Behind the board of a data jack, one piece clamps the board, supports the terminals and receives the cap with the wires. Datum: the jack's face and underside; mm.

- Front housing: two ears 13.5 apart, ending 19.5 back; four windows 3.4 high, centred 4 and 12.5 up, 15.8 to 18 back.
- Board: rear face 14.6 back, 13.3 wide, 0.7 to 17.2 up; no rattle.
- Terminals: eight, 1.9 x 0.4, at 1.6 and 4.3 each side of centre, 2.65 and 12.45 up; shoulders end 19.17 back.
- Cap: 13.2 x 12.6, centred 7.55 up, nose 20.8 back, flange seated 32 back. Its top has a recess 5.4 wide with a lip 30.35 back, and two keys 1 wide, 4.4 each side of centre.
- Cable pull 50 N; the cap must come out again.
- Panel room 16.5 wide; V-0; 500,000 a year.

The snaps and the flame rating lead to V-0 polycarbonate, moulded with two slides for the side barbs.

A neck enters between the ears. Its four barbs bite about 0.5 into the windows, so 50 N gives 9 MPa. Four small cones on its front edge crush by 0.04 against the board and take up tolerance. A plate 1.4 thick stands just behind the terminals' shoulders, with funnelled slots that lead the terminals through.

The socket has 0.1 of play round the cap. A finger 7.5 wide, cut free by two slits, ends in a hook. The cable's pull acts about 1 mm below the finger's middle and tends to lift it. The hook's face is therefore undercut by 0.1, which turns part of the pull into a force that draws it in. Lifting it 0.55 over the cap strains the finger by about 1%.

The slits also receive the cap's keys. A window through the plate lets steel form the hook without a lifter. Each side has a V notch at the rear.

The part in FreeCAD (millimetres):

```python
"""Rear housing."""

from math import radians, tan

import FreeCAD as App
import Part
from FreeCAD import Vector

DRAFT = 0.5
SLOPE = tan(radians(DRAFT))
REAR, FRONT = 1, -1
BODY_W, BODY_H, BODY_L = 15.8, 18, 13
EAR_END = 19.5
WINDOW_Y, WINDOW_H, WINDOW_Z = (15.8, 18), 3.4, (4, 12.5)  # two snap windows a side, centred at each z
BOARD_T = 1.6
BOARD_BACK = BODY_L + BOARD_T
AXIS_Z, IDC_ROW, IDC_X = 7.55, 4.9, (-4.3, -1.6, 1.6, 4.3)
IDC_Z = (AXIS_Z - IDC_ROW, AXIS_Z + IDC_ROW)
IDC_T = 0.4
IDC_W = 1.9
NECK_W, NECK_Z, NECK_WALL = 13.45, (0.6, 16.4), 1.15
PIP_H, PIP_X, PIP_CRUSH = 0.3, 5, 0.04  # four pips press on the board, and crush as the barbs latch
PLATE_Y, SOCKET_Y = (19.2, 20.6), (EAR_END + 0.2, 32)
SOCKET_W, SOCKET_H = BODY_W - 2 * SLOPE * (SOCKET_Y[0] - BODY_L), 15.2
BARB_X, VEE_Y, VEE_H = 7.3, 27.5, (2.5, 11.5)  # the notch's height at its root and at its mouth
FINGER_W, FINGER_GAP = 7.5, 1.3
HOOK_W = 5
HOOK_Y = 30.6
HOOK_Z = 13.3
RAKE = 0.1  # of the hook's holding face, so that a load draws it in
FUNNEL = 0.4  # lead-in on the plate's slots, the socket's rim and the cap's nose
CAP_W = 13.2
CAP_H = 12.6
CAP_PLAY = 0.1
CAP_Z = (AXIS_Z - CAP_H / 2, AXIS_Z + CAP_H / 2)


def drafted(y, width, zs, length, x=0, way=REAR, radius=0, angle=DRAFT):
    """A rectangle across the jack at y, about x, extruded toward its rear or its front with draft, so that it narrows."""
    inset = length * tan(radians(angle))
    (y0, in0), (y1, in1) = sorted([(y, 0), (y + way * length, inset)])
    left, right = about(x, width)
    low, high = zs
    if not radius:
        return Part.makeWedge(
            left + in0, y0, low + in0, low + in1, left + in1,
            right - in0, y1, high - in0, high - in1, right - in1,
        )

    # Two crossed wedges, with a quarter cone in each corner
    x0, x1, z0, z1 = left + radius, right - radius, low + radius, high - radius
    wide = Part.makeWedge(left + in0, y0, z0, z0, left + in1, right - in0, y1, z1, z1, right - in1)
    tall = Part.makeWedge(x0, y0, low + in0, low + in1, x0, x1, y1, high - in0, high - in1, x1)
    corners = []
    for i, (cx, cz) in enumerate([(x1, z0), (x0, z0), (x0, z1), (x1, z1)]):
        corner = Part.makeCone(radius - in0, radius - in1, y1 - y0, Vector(0, 0, 0), Vector(0, 0, 1), 90)
        turn = App.Rotation(Vector(0, 1, 0), 90 * i).multiply(App.Rotation(Vector(1, 0, 0), -90))
        corner.Placement = App.Placement(Vector(cx, y0, cz), turn)
        corners.append(corner)
    return wide.multiFuse([tall] + corners).removeSplitter()


def profile(points, half, x=0):
    """A (y, z) outline extruded by half to each side of x."""
    outline = [Vector(x - half, y, z) for y, z in points]
    return Part.Face(Part.makePolygon(outline + outline[:1])).extrude(Vector(2 * half, 0, 0))


def both(x):
    return -x, x


def about(middle, size):
    return middle - size / 2, middle + size / 2


def hook_window():
    """The lane through the rear housing's floor from which the hook's holding face is moulded."""
    zs = (HOOK_Z - 0.15, CAP_Z[1] + CAP_PLAY + 0.1)
    return drafted(PLATE_Y[0], HOOK_W + 0.3, zs, HOOK_Y - PLATE_Y[0])


def vee():
    """The notch in each side of the rear housing, from its top down."""
    (low, high), (foot, top) = about(AXIS_Z, VEE_H[0]), about(AXIS_Z, VEE_H[1])
    return [(SOCKET_Y[1], top), (VEE_Y, high), (VEE_Y, low), (SOCKET_Y[1], foot)]


depth, room_z, slot = SOCKET_Y[1] - PLATE_Y[1], about(AXIS_Z, CAP_H + 2 * CAP_PLAY), IDC_T / 2 + 0.1

# The neck holds the board by its pips; the socket takes the cap
housing = drafted(SOCKET_Y[0], NECK_W, NECK_Z, SOCKET_Y[0] - BOARD_BACK - PIP_H, way=FRONT)
housing = housing.fuse(drafted(SOCKET_Y[0], SOCKET_W, (0, SOCKET_H), SOCKET_Y[1] - SOCKET_Y[0]))
neck_z = (NECK_Z[0] + NECK_WALL, NECK_Z[1] - NECK_WALL)
housing = housing.cut(drafted(BOARD_BACK, NECK_W - 2 * NECK_WALL, neck_z, PLATE_Y[0] - BOARD_BACK, radius=0.5))
housing = housing.cut(drafted(SOCKET_Y[1], CAP_W + 2 * CAP_PLAY, room_z, depth, way=FRONT, radius=0.4))
rim_z = (room_z[0] - FUNNEL, room_z[1] + FUNNEL)
rim = drafted(SOCKET_Y[1], CAP_W + 2 * (CAP_PLAY + FUNNEL), rim_z, 2 * FUNNEL, way=FRONT, radius=1, angle=35)
housing = housing.cut(rim)
pips = [
    Part.makeCone(0.5, 0.2, PIP_H + PIP_CRUSH, Vector(x, BOARD_BACK + PIP_H, (a + b) / 2), Vector(0, -1, 0))
    for x in both(PIP_X)
    for a, b in zip(NECK_Z, neck_z)
]
housing = housing.multiFuse(pips)
housing = housing.cut(profile(vee(), BODY_W))
for z in IDC_Z:
    lead = [(PLATE_Y[0], z - slot - FUNNEL), (PLATE_Y[0] + 2 * FUNNEL, z - slot), (PLATE_Y[1], z - slot)]
    points = lead + [(y, 2 * z - h) for y, h in reversed(lead)]
    for x in IDC_X:
        housing = housing.cut(profile(points, IDC_W / 2 + 0.05, x))

# Retaining finger with its hook
for x in both((FINGER_W + FINGER_GAP) / 2):
    housing = housing.cut(drafted(SOCKET_Y[1], FINGER_GAP, (HOOK_Z, BODY_H), depth, x, FRONT))
housing = housing.cut(hook_window())
hook = [
    (HOOK_Y - RAKE, HOOK_Z),
    (HOOK_Y + 0.3, HOOK_Z),
    (SOCKET_Y[1], room_z[1] + FUNNEL),
    (HOOK_Y, room_z[1] + FUNNEL),
    (HOOK_Y, room_z[1]),
]
housing = housing.fuse(profile(hook, HOOK_W / 2))

# Four barbs for the front housing's windows
root, (ramp, face) = NECK_W / 2 - 0.1, (WINDOW_Y[0] + 0.2, WINDOW_Y[1])
for z in WINDOW_Z:
    low, high = about(z, WINDOW_H - 0.6)
    for way in both(1):
        barb = [(way * root, ramp), (way * BARB_X, face - 0.5), (way * BARB_X, face), (way * root, face)]
        outline = [Vector(x, y, low) for x, y in barb]
        housing = housing.fuse(
            Part.Face(Part.makePolygon(outline + outline[:1])).extrude(Vector(0, 0, high - low))
        )

result = housing.removeSplitter()
Part.show(result)
```
